- Pivot of a finger joint in a small hand, running flooded in culture medium.
- Datum: the joint's mid-plane.
- Moving link: a tongue 1.3 mm wide, centred, with a reamed 0.8 mm hole. The pin must stay fast in it.
- Other link: two ears, each from 0.85 to 1.9 mm off the mid-plane, with holes of 0.9 mm on one side and 1.1 mm on the other. The pin must turn in both.
- Nothing may stand out of the finger, which is 3.8 mm round.
- The joint carries up to 10 mN. At the usual 8 mN the tendon turns it with only 9.6 µN·m.
- No adhesive in the joint.
- Trapped air opens the finger with a lift of only a few tens of milligrams, so weight counts.
- 70 a year.

Weight picks the material. The pin has a volume of 2.0 mm³: in steel it would weigh 14 mg in the liquid, in acrylic about 0.4 mg. Strength does not matter, since 10 mN over a 0.52 mm² section is 0.02 MPa.

It is turned, because the fit is a matter of hundredths. The 0.815 mm shank is 0.015 mm larger than the tongue's hole and holds without glue. It has 0.085 mm of play in the 0.9 mm ear.

A 1.03 mm head starts 0.65 mm from the mid-plane. It passes the 1.1 mm ear with 0.07 mm of play and stops against the tongue, which sets the depth.

Small radii keep friction low: 8 mN × 0.46 mm × 0.3 = 1.1 µN·m, about a ninth of the drive. The tongue can slide 0.2 mm toward either ear and takes the pin along. A pin 3.7 mm long would end 0.05 mm inside the finger's surface while the tongue is centred, but stand out by 0.15 mm once it has slid. So the pin is 3.3 mm long: it ends 0.25 mm inside the surface on each side with the tongue centred, and still 0.05 mm inside with the tongue against an ear. At least 0.6 mm of it then stays in the other ear. Both ends are chamfered 0.15 mm, the thin one for entry and the head to keep its rim inside the round finger.

CAD program (CadQuery, mm):

```python
"""Hinge pin."""

import cadquery as cq

PRESS = 0.015  # the pin is so much larger than the hole that grips it
SMALL_LEAD_IN = 0.15
TONGUE_HOLE_D = 0.8
NEAR_EAR_D = 1.1
HEAD_PLAY = 0.07
PIN_D, PIN_HEAD_D, PIN_L = TONGUE_HOLE_D + PRESS, NEAR_EAR_D - HEAD_PLAY, 3.3  # it stays inside the finger when the tongue slides to an ear
TONGUE_W = 1.3

pin = (
    cq.Workplane("XY")
    .workplane(offset=-PIN_L / 2)
    .circle(PIN_D / 2)
    .extrude((PIN_L + TONGUE_W) / 2)
    .faces(">Z")
    .workplane()
    .circle(PIN_HEAD_D / 2)
    .extrude((PIN_L - TONGUE_W) / 2)
    .faces("<Z or >Z")
    .edges()
    .chamfer(SMALL_LEAD_IN)
)

result = pin
```
